In a holder from which a robot arm picks up line connectors, this part stands in front of the connector and keeps it from sliding or tipping forward. Heights count from the holder plate's top: the connector sits at 62 mm, its front edge is at y -250, and the tool's rim comes down over it to 124; the plate is 7.9 mm thick with 5.5 mm holes at x -18 and 6, y -263, and an aluminium catch block, 56 mm wide and reaching from 36 to 80, goes on the front at y -275 with 4.5 mm holes at x -16 and 16, height 66. A badly aimed tool may push its top with 100 N; 60 are needed a year, for outdoor use.

The connector's plastic skirt may rub here at any pick-up, so I choose acetal, milled from a block and left uncoated. Its rear face stands at y -251, 1 mm from the connector, and it rises to 118. That supports 56 mm of the connector's height and stays 6 mm below the tool's rim.

The block is 24 thick and as wide as the catch block. At 100 N on the top, the foot takes 11.8 N m and bends at about 2 MPa. The two foot screws sit mid-thickness, 12 mm from either edge, so each pulls about 490 N. Their M5 holes are 16 deep, and an M5 x 20 engages 12 mm of them.

The front stays flat up to 84, just past the catch block, and slopes back above that. Two M4 holes, 14 deep, hold the catch.

The part in OpenSCAD (millimetres):

```openscad
// Front upright.

$fn = 96;

HOLDER_WIDTH = 56;
FRONT_UPRIGHT = [[-275, 0], [-251, 0], [-251, 118], [-262, 118], [-275, 84]];  // (y, z)
HOLDER_SCREWS = [[-18, -263], [6, -263]];  // (x, y)
CATCH_SCREWS = [[-16, 66], [16, 66]];  // (x, z)
eps = 0.01;

// A blind hole that runs up from z = 0.
module hole(d, depth) {
    translate([0, 0, -eps])
        cylinder(d = d, h = depth + eps);
}

difference() {
    rotate([90, 0, 90])
        linear_extrude(HOLDER_WIDTH, center = true)
            polygon(FRONT_UPRIGHT);

    for (p = HOLDER_SCREWS)
        translate([p[0], p[1], 0])
            hole(5, 16);

    for (p = CATCH_SCREWS)
        translate([p[0], FRONT_UPRIGHT[0][0], p[1]])
            rotate([-90, 0, 0])
                hole(4, 14);
}
```
